Below its blades, a turbomolecular pump needs one more compression stage that works against up to 1 mbar. The rotor supplies a plain spinning skirt; this is the fixed part around it. Heights are from a ledge in the aluminium base.

- Skirt: 152 mm across, from 56 mm below the ledge to 12 mm above; 36,000 rpm, clockwise seen from above; its radius grows 0.2 mm at speed.
- Rotor blades, 190 mm across, sweep past 12 mm above the ledge.
- Base: bore 168 mm below the ledge, 192 mm above it; six M4 threads on 180 mm, the first at 30°; M4 screw heads are 4 mm high.
- Gas arrives from the blades above and leaves below the skirt.
- High vacuum, some corrosive gas.
- 400 a year, one per pump.

The skirt's surface runs at π × 0.152 × 600 = 287 m/s and drags gas along with it. Spiral channels around it turn that motion into a downward push.

I use six channels, 16 mm high and 4 mm deep, with a lead of 120 mm. They slope at 14° and descend clockwise, with the skirt. Lands of 120/6 − 16 = 4 mm part them. Both ends are open, for the gas and for the tool.

The bore is 153.6 mm. That gives a running gap of 0.8 mm, which closes to 0.6 mm at speed. Behind the channels 3.2 mm of wall remains.

An 8 mm flange sits on the ledge, 4 mm below the blades. A screw head standing on it would reach them, so the heads are sunk 4.5 mm deep.

The material is 6061-T6 tube, which expands with the base. The sleeve is turned, and the channels are chased like a thread with a blade ground to their helix.

The model, in build123d:

```python
"""Drag stator. Its origin is on the axis at its lower end, 56 mm below the base's ledge.

SKIRT_Z and JOINT_Z are heights above the pump's floor, which lies 168 mm below the ledge.
"""

from build123d import *

EDGE = 0.3  # broken corners of turned pieces
FIT = 0.04
CLEAR = {3: 3.4, 4: 4.5, 5: 5.5, 8: 9}
COUNTERBORE = {4: (7.5, 4.5), 5: (9, 5.5)}
THROAT_D = 192
JOINT_Z = 176
SKIRT_Z = 112
SKIRT_D = 152
SKIRT_GAP = 0.8
DRAG_D, DRAG_T, DRAG_HOLES = 168, 8, (180, 6, 30)
DRAG_STARTS, DRAG_LEAD, DRAG_GROOVE, DRAG_DEPTH = 6, 120, 16, 4
DRAG_BORE = SKIRT_D + 2 * SKIRT_GAP
DOWN = (Align.CENTER, Align.CENTER, Align.MAX)


def circle_of(holes):
    return PolarLocations(holes[0] / 2, *holes[1:])


def bore(d, depth):
    Cylinder(d / 2, depth, align=DOWN, mode=Mode.SUBTRACT)


def section(points, origin=0, edge=EDGE, seam=None):
    """Half section (radius, height) of a turned piece, anticlockwise, with its outer corners broken, except at the height of a seam."""
    out = []
    for a, b, c in zip(points[-1:] + points, points, points[1:] + points[:1]):
        back, on = Vector(a) - Vector(b), Vector(c) - Vector(b)
        outer = b[0] > 0 and b[1] != seam and on.cross(back).Z > 0 and abs(on.dot(back)) < 1e-6 and min(on.length, back.length) > 3 * edge
        out += [Vector(b) + way.normalized() * edge for way in (back, on)] if outer and edge else [Vector(b)]
    return [(round(p.X, 4), round(p.Y - origin, 4)) for p in out]


def turned(points):
    with BuildPart() as piece:
        with BuildSketch(Plane.XZ):
            Polygon(*points, align=None)
        revolve()
    return piece.part


DRAG_STATOR = section([
    (DRAG_BORE / 2, SKIRT_Z), (DRAG_D / 2 - FIT, SKIRT_Z), (DRAG_D / 2 - FIT, JOINT_Z - DRAG_T), (THROAT_D / 2 - 0.5, JOINT_Z - DRAG_T),
    (THROAT_D / 2 - 0.5, JOINT_Z), (DRAG_BORE / 2, JOINT_Z)], SKIRT_Z)

length = JOINT_Z - SKIRT_Z
with BuildPart() as channel:
    with BuildLine():
        Helix(DRAG_LEAD, length + 2 * DRAG_GROOVE, DRAG_BORE / 2, center=(0, 0, -DRAG_GROOVE))
    with BuildSketch(Plane.XZ), Locations((DRAG_BORE / 2, -DRAG_GROOVE)):
        Rectangle(2 * DRAG_DEPTH, DRAG_GROOVE)
    sweep(is_frenet=True)
with BuildPart() as stator:
    add(turned(DRAG_STATOR))
    with Locations((0, 0, length)), circle_of(DRAG_HOLES):
        bore(CLEAR[4], DRAG_T)
        bore(*COUNTERBORE[4])
    with PolarLocations(0, DRAG_STARTS):
        add(channel.part, mode=Mode.SUBTRACT)

result = stator.part
```
